The last intermediate gear in our indoor servo carries the heaviest tooth load of any gear that spins on a pin. Heights are in mm from the top of the gear below it.

A fixed 0.6 steel pin rises on its axis and stops at 2.7. The cover's underside is at 3.85, with a 1.13 hole on the axis up to 4.7.

The driver is 2.85 away: 9 teeth, module 0.15, shift +0.35, spanning −0.1 to 1.4. The output wheel is 3.1 away on the other side: 23 teeth, module 0.2, shift −0.35, spanning 1.55 to 3.75. Pressure angles are 25°, and the ratios are 29:9 and 23:8. Fixed parts come within 2.45 of the axis at the height of the driver.

At stall it receives 3.2 mN m and pushes the output wheel with 3.5 N. Its unloaded speed is 580 rpm. Plan for 300,000 a year.

The output mesh lies high on this gear, just where the pin ends. I therefore close the pinion at the top and put a journal on it, 1.1 mm across and 0.85 mm long, which runs in the cover's hole. The load near the top goes straight into the cover, through something thicker than the 0.6 mm pin.

Below, the gear still runs on the pin, in a blind 0.63 mm bore 2.85 mm deep that leaves 0.2 mm over the pin's end.

The wheel has 29 teeth of module 0.15 and is 1.25 mm wide. The pinion has 8 teeth of module 0.2 and spans the output wheel's full 2.2 mm face. That gives 3.5 / (2.2 × 0.2) = 8 MPa, or about 24 MPa with tooth form.

Acetal is moulded in one shot, with the bore's core pin standing in the gate plate. The gate's pip stays down in a well in the wheel's flat face.

The part in FreeCAD (millimetres):

```python
"""Gear 4. Its long pinion is closed at the top by a journal, which takes the last mesh's load straight into the cover.
Here z = 0 is the gear's underside, 0.05 above the top of the gear below it."""

import math
import FreeCAD as App
import Part
from FreeCAD import Vector

LEAD_IN = 0.1
MESHES = [(0.12, 9, 29), (0.15, 9, 29), (0.15, 9, 29), (0.15, 9, 29), (0.2, 8, 23)]
PRESSURE_ANGLE, SHIFT = 25, 0.35  # pinions are shifted outward, wheels inward
PINION_ADDENDUM, WHEEL_ADDENDUM, ROOT_CLEARANCE = 0.9, 1.2, 0.2  # in modules
BACKLASH = 0.02  # lets the centres close by all that the seats may stray, before the gears need float on their pins
GEARS = [(12.75, 0.6, 1.65), (13.6, 0.6, 1.7), (14.45, 0.65, 2.25), (15.35, 1.25, 3.7)]
COLLAR_D, COLLAR_H = 3, 0.1  # stiffens the pinions' feet, and keeps the wheels apart
END_PLAY = 0.05
TIP_GAP = 0.2
GEAR_MOUTH_D = 0.85
GEAR_MOUTH_DEPTH = 0.3
GATE_R = [1, 1.2, 1.3, 1.3, 1.6]  # pin gate under gears 1 to 4 and the output gear, between the thrust seat and the rim
GATE_WELL_D, GATE_WELL_DEPTH, GATE_PIP_D, GATE_PIP_H = 0.6, 0.2, 0.3, 0.1
Z_PINS = (11.5, 10)
PIN_D = 0.6
PIN_L = 8
PIN_PLAY = 0.03
TRUNNION_D, TRUNNION_L = 1.1, 0.85  # journal on top of gear 4


def polar(radius, degrees):
    return Vector(radius * math.cos(math.radians(degrees)), radius * math.sin(math.radians(degrees)), 0)


def teeth(module, count, shift, addendum, dedendum):
    """Outline of an involute spur gear with fully rounded roots and a tooth on +X."""
    alpha = math.radians(PRESSURE_ANGLE)
    pitch_r = module * count / 2
    base_r, tip_r, root_r = pitch_r * math.cos(alpha), pitch_r + module * (addendum + shift), pitch_r - module * (dedendum - shift)
    thickness = module * (math.pi / 2 + 2 * shift * math.tan(alpha)) - BACKLASH / 2

    def half_angle(r):
        roll = math.acos(min(1, base_r / r))
        return math.degrees(thickness / (2 * pitch_r) + math.tan(alpha) - alpha - math.tan(roll) + roll)

    half_gap = math.radians(180 / count - half_angle(base_r))
    foot_r = root_r * math.cos(half_gap) / (1 - math.sin(half_gap))
    start_r = max(foot_r, base_r)
    flank = [start_r + (tip_r - start_r) * part for part in (0, 0.15, 0.35, 0.65, 1)]
    edges = []
    for k in range(count):
        at, following = 360 * k / count, 360 * (k + 1) / count
        sides = []
        for side in (-1, 1):
            rise = []
            if foot_r < base_r:
                rise.append(Part.LineSegment(polar(foot_r, at + side * half_angle(foot_r)), polar(base_r, at + side * half_angle(base_r))).toShape())
            for stretch in (flank[:3], flank[2:]):
                rise.append(Part.Arc(*[polar(r, at + side * half_angle(r)) for r in stretch]).toShape())
            sides.append(rise)
        tip = Part.LineSegment(polar(tip_r, at - half_angle(tip_r)), polar(tip_r, at + half_angle(tip_r))).toShape()
        root = Part.Arc(polar(foot_r, at + half_angle(foot_r)), polar(root_r, (at + following) / 2), polar(foot_r, following - half_angle(foot_r))).toShape()
        edges += sides[0] + [tip] + sides[1][::-1] + [root]
    return Part.Face(Part.Wire(edges))


def pinion_teeth(mesh):
    module, count, _ = MESHES[mesh]
    return teeth(module, count, SHIFT, PINION_ADDENDUM, WHEEL_ADDENDUM + ROOT_CLEARANCE)


def wheel_teeth(mesh):
    module, _, count = MESHES[mesh]
    return teeth(module, count, -SHIFT, WHEEL_ADDENDUM, PINION_ADDENDUM + ROOT_CLEARANCE)


def gate_well(radius):
    """Cutter for the well that keeps the gate's pip under a wheel's face"""
    well = Part.makeCone(GATE_WELL_D / 2, GATE_WELL_D / 2 - END_PLAY, GATE_WELL_DEPTH, Vector(radius, 0, 0))
    pip = Part.makeCylinder(GATE_PIP_D / 2, GATE_PIP_H, Vector(radius, 0, GATE_WELL_DEPTH - GATE_PIP_H))
    return well.cut(pip)


def compound_gear(number):
    """A wheel with the next mesh's pinion on it, bored to spin on a pin"""
    z, face, height = GEARS[number - 1]
    wheel = wheel_teeth(number - 1).extrude(Vector(0, 0, face))
    pinion = pinion_teeth(number).translated(Vector(0, 0, face)).extrude(Vector(0, 0, height - face))
    collar = Part.makeCylinder(COLLAR_D / 2, face + COLLAR_H)
    gear = wheel.fuse(collar).fuse(pinion).removeSplitter()
    bore = Part.makeCylinder((PIN_D + PIN_PLAY) / 2, min(height, Z_PINS[1] + PIN_L + TIP_GAP - z))
    mouth = Part.makeCone(GEAR_MOUTH_D / 2, (PIN_D + PIN_PLAY) / 2, GEAR_MOUTH_DEPTH)
    return gear.cut(bore).cut(mouth).cut(gate_well(GATE_R[number - 1])).removeSplitter()


height = GEARS[3][2]
trunnion = Part.makeCylinder(TRUNNION_D / 2, TRUNNION_L, Vector(0, 0, height))
gear = compound_gear(4).fuse(trunnion).removeSplitter()
top_edges = [e for e in gear.Edges if e.CenterOfMass.z > height + TRUNNION_L - 0.001]
gear = gear.makeChamfer(1.5 * LEAD_IN, top_edges)

result = gear
Part.show(result)
```
